Four springs in an oven's door press its glass against the chamber. Their thrust lands beside the window, where the door is only a 1 mm skin. Design one upright beam that serves on either side of the window.

Datum: the door's centre, on the skin's inner face; y runs back.

- Spring posts: at x ±168.5, z ±164, with 5.9 mm spigots. The springs, 15 mm across, seat at y 18.
- Heat baffle: lies on the same plane, held by 4.2 mm tapping screws at z ±110.
- Latch support: a plate 56 high, centred at z 16, rests on the left beam, also at y 18.
- Door: 472 high inside.
- Room: window clamps reach x ±152.5; the latch's flange begins at x -189.

Each spring pushes forward with up to 128 N, when pressure in the chamber lifts the glass to its stop. The air in the door is warm and dry. Two per oven make 4,000 a year.

Each beam takes two thrusts of 128 N, 70 mm from its ends. If the door's edges carry it, the moment is 128 x 70 = 9 N m. A 30 mm strip of the skin has only 5 mm³ of section and would fold.

I use a channel of 1.5 mm DC01, laser-cut and folded, 30 wide and 18 high, with its legs on the skin. At a post's hole it keeps about 234 mm³, so the stress is 38 MPa. It is welded in and powder-coated with the door.

The height puts the web at y 18, where springs, baffle and latch support all sit. Between its bends the web is flat for 24 mm, enough for a 15 mm spring. Centred on the posts, the channel clears the window clamps by 1 mm and the latch's flange by over 5.

At 468 long it drops into the door with 2 mm free at each end. Two 6 mm holes take the posts and two of 3.2 the baffle's screws. All are symmetrical, so left and right are one part.

The model, in build123d:

```python
"""Door stiffener. Origin: on the skin, at the middle of the beam's length and width. Here x runs along the beam, which stands upright in the door, and z runs back."""

from build123d import *

STRAP = 1.5
PILOT = 3.2  # for tapping screws of 4.2
DOOR_H = 474
POST_Y = 164
STIFFENER_W, STIFFENER_H = 30, 18
BAFFLE_SCREW_Y = 110


def outline(*corners):
    """A face through corners (u, v) or (u, v, radius)."""
    with BuildSketch() as sketch:
        Polygon(*[c[:2] for c in corners], align=None)
        for u, v, radius in (c for c in corners if len(c) == 3):
            fillet(sketch.vertices().sort_by_distance((u, v, 0))[0], radius)
    return sketch.sketch


def folded(t, *points):
    """Section of bent sheet. The points follow one face, with the metal on their left; a third number is the inner radius, else t."""
    ways = [Vector(b[0] - a[0], b[1] - a[1]).normalized() for a, b in zip(points, points[1:])]
    near, far = [], []
    for point, a, b in zip(points, ways[:1] + ways, ways + ways[-1:]):
        across = Vector(-a.Y - b.Y, a.X + b.X) * (t / (1 + a.dot(b)))
        r, hand = point[2] if len(point) == 3 else t, a.cross(b).Z
        radii = ((), ()) if abs(hand) < 1e-9 else ((r + t,), (r,)) if hand > 0 else ((r,), (r + t,))
        near.append((point[0], point[1], *radii[0]))
        far.append((point[0] + across.X, point[1] + across.Y, *radii[1]))
    return outline(*near, *reversed(far))


def extrude_x(sketch, x0, x1, mode=Mode.ADD):
    """The sketch lies in y, z."""
    extrude(Plane.YZ.offset(x0) * sketch, x1 - x0, dir=(1, 0, 0), mode=mode)


def channel(w, h, length, t):
    """Stands on its legs on z = 0 and runs along x."""
    with BuildPart() as part:
        extrude_x(folded(t, (w / 2, 0), (w / 2, h), (-w / 2, h), (-w / 2, 0)), -length / 2, length / 2)
    return part.part


with BuildPart() as part:
    add(channel(STIFFENER_W, STIFFENER_H, DOOR_H - 6, STRAP))
    with GridLocations(2 * POST_Y, 0, 2, 1):
        Hole(6 / 2)
    with GridLocations(2 * BAFFLE_SCREW_Y, 0, 2, 1):
        Hole(PILOT / 2)

result = part.part
```
